- Cross-piece of a small camera gimbal. The roll motor turns it, and an arm at each end holds the camera.
- Datum: the point where roll axis (y, rearward) and pitch axis (x) meet.
- Roll motor: flat rotor face at y = 22.5, two M1.4 screws at x = ±4.5 driven from the front, hollow shaft with a 3 mm bore.
- Arms: hollow, open toward the middle, starting at x = ±13.2. Inside, at the mouth, they are 11.6 mm high, the inner face of their rear wall is at y = 21.3, and the corners there have a radius of 0.5 mm; from the mouth outward the hollow narrows by 0.6° a side. One 1.4 mm screw each, from the rear at x = ±16.3.
- Two looms, 1.2 and 1 mm thick, come through the shaft and part to left and right.
- The camera's rear sweeps a radius of 12.6 mm about the pitch axis.
- Loads: 5 mN·m from the motor; about 20 g carried, five times that in a hard landing.
- Yearly need: 60,000.

The bar must be stiff, light, and hollow for two looms. A solid bar would leave no way for the wires, so I make it a channel that opens toward the camera, moulded in PC-ABS.

The web is 1.4 mm thick and lies flat on the rotor. Flanges run forward to y = 14.5, which leaves about 1.9 mm to the camera's sweep. The channel is 14 mm high. In the middle it swells to a round hub 17.2 mm across. The looms enter by a 3.4 mm hole in the centre and leave by the open ends.

At each end a tongue 11.4 mm high reaches into the arm with 0.1 mm of play above, below and behind at the arm's mouth; at the tongue's tip, 5.8 mm further in, the hollow's taper leaves 0.04 mm. Its rear corners have a 0.4 mm chamfer, which gives them the same play: sharp ones would cut into the radius in the arm's corners, by 0.07 mm at the mouth and 0.13 mm at the tip. It sets the arm's angle, and the one screw only pins and clamps it. A boss on the front of each tongue gives that screw its length of thread. All hollows and holes run along y, so the mould needs no slides. Where the tongues lie on the web, up to the bar's ends at x = ±13.15, they are 12 mm high and run into the flanges. At 11.4 mm, slits 0.1 mm wide and 1.3 mm deep would part them from the flanges, and steel that thin would soon break.

The part in build123d (millimetres):

```python
"""Yoke bar."""

import math
from build123d import *

DRAFT = 0.6
WALL = 1.2
PILOT = {1.4: 1.15, 1.7: 1.4, 2: 1.65}  # holes for thread-forming screws
CLEAR = {1.4: 1.6, 1.7: 1.9, 2: 2.2}
GIMBAL_MOTOR_HOLE = 4.5
MOTOR_WALL = 1.4
SHAFT_BORE = 3
YOKE_IN = 13.2
YOKE_REAR = 22.5
YOKE_HALF = 7
YOKE_SCREW_X = 16.3
YOKE_HUB_R = 8.6


def outline(points):
    """A face through corners (x, y) or (x, y, radius); a radius of 99 arches nearly the whole of both sides."""
    corners, spans, edges = [Vector(*p[:2]) for p in points], [], []
    for k, (point, at) in enumerate(zip(points, corners)):
        back, on = corners[k - 1] - at, corners[(k + 1) % len(corners)] - at
        radius, half = point[2] if len(point) > 2 else 0, math.radians(back.get_angle(on)) / 2
        if not radius:
            spans.append([at])
            continue
        room = min(back.length, on.length)
        reach = 0.85 * room if radius == 99 else min(radius / math.tan(half), 0.48 * room)
        crest = (back.normalized() + on.normalized()).normalized() * reach * (1 - math.sin(half)) / math.cos(half)
        spans.append([at + back.normalized() * reach, at + crest, at + on.normalized() * reach])
    for before, span in zip(spans[-1:] + spans, spans):
        edges.append(Edge.make_line(before[-1], span[0]))
        edges += [Edge.make_three_point_arc(*span)] if len(span) > 1 else []
    face = Face(Wire(edges))
    return face if face.normal_at().Z > 0 else -face


def span(x0, x1, y0, y1, radius=0):
    return [(x0, y0, radius), (x1, y0, radius), (x1, y1, radius), (x0, y1, radius)]


def around(x, y, width, height, radius=0):
    return span(x - width / 2, x + width / 2, y - height / 2, y + height / 2, radius)


def disc(x, y, diameter):
    return Face(Wire.make_circle(diameter / 2, Plane((x, y, 0))))


def prism(sketch, start, end, taper=DRAFT, along="z"):
    """A sketch extruded from start to end, narrowing by taper. Its coordinates are (x, y) along z, (x, z) along y and (y, z) along x."""
    plane, way = {"x": (Plane.YZ, 1), "y": (Plane.XZ, -1), "z": (Plane.XY, 1)}[along]
    base, pull = plane.offset(way * start), plane.z_dir * math.copysign(1, way * (end - start))
    with BuildPart() as tool:
        extrude(base * (outline(sketch) if isinstance(sketch, list) else sketch), abs(end - start), dir=pull)
        if taper:
            draft([f for f in tool.faces() if abs(f.normal_at().dot(pull)) < 0.5], Plane(base.origin, z_dir=pull), taper)
    return tool.part.solid()


def pins(places, diameter, start, end, taper=DRAFT, along="z"):
    return [prism(disc(*at[:2], diameter), start, end, taper, along) for at in places]


def pad(*shape, **how):
    add(prism(*shape, **how))


def pocket(*shape, **how):
    add(prism(*shape, **how), mode=Mode.SUBTRACT)


def bosses(*shape, **how):
    add(pins(*shape, **how))


def holes(places, diameter, start, end, taper=0, along="z"):
    add(pins(places, diameter, start, end, taper, along), mode=Mode.SUBTRACT)


def pilots(places, screw, mouth, end, along="z"):
    holes(places, PILOT[screw], mouth, end, DRAFT, along)


MOTOR_SCREWS = [(-GIMBAL_MOTOR_HOLE, 0), (GIMBAL_MOTOR_HOLE, 0)]

web, end, screws = YOKE_REAR - MOTOR_WALL, YOKE_IN - 0.05, [(s * YOKE_SCREW_X, 0) for s in (-1, 1)]
with BuildPart() as part:
    pad(around(0, 0, 2 * end, 2 * YOKE_HALF), web, YOKE_REAR, along="y")
    pad(around(0, 0, 2 * end, 2 * YOKE_HALF), web, 14.5, along="y")
    # it swells into a round hub before the roll motor
    bosses([(0, 0)], 2 * YOKE_HUB_R, web, YOKE_REAR, along="y")
    bosses([(0, 0)], 2 * YOKE_HUB_R, web, 14.5, along="y")
    pocket(around(0, 0, 2 * end + 2, 2 * (YOKE_HALF - WALL)), web, 14, -DRAFT, "y")
    holes([(0, 0)], 2 * (YOKE_HUB_R - WALL), web, 14, -DRAFT, "y")
    for side in (-1, 1):
        # a tongue for each yoke arm: on the web it runs into the flanges, and its chamfers clear the radius in the arm's corners
        pad(around(side * (end - 1.15), 0, 2.3, 2 * (YOKE_HALF - WALL + 0.2)), web, web - 1.3, along="y")
        with BuildPart() as tongue:
            pad(around(side * 15, 0, 8, 2 * (YOKE_HALF - WALL - 0.1)), web + 0.1, web - 1.3, along="y")
            chamfer(tongue.faces().sort_by(Axis.Y)[-1].edges().filter_by(Axis.X), 0.4)
    bosses(screws, 3.4, web - 1, 16.5, along="y")
    pilots(screws, 1.4, web + 0.1, 16.5, along="y")
    holes(MOTOR_SCREWS, CLEAR[1.4], web, YOKE_REAR, along="y")
    holes([(0, 0)], SHAFT_BORE + 0.4, web, YOKE_REAR, along="y")

result = part.part
```
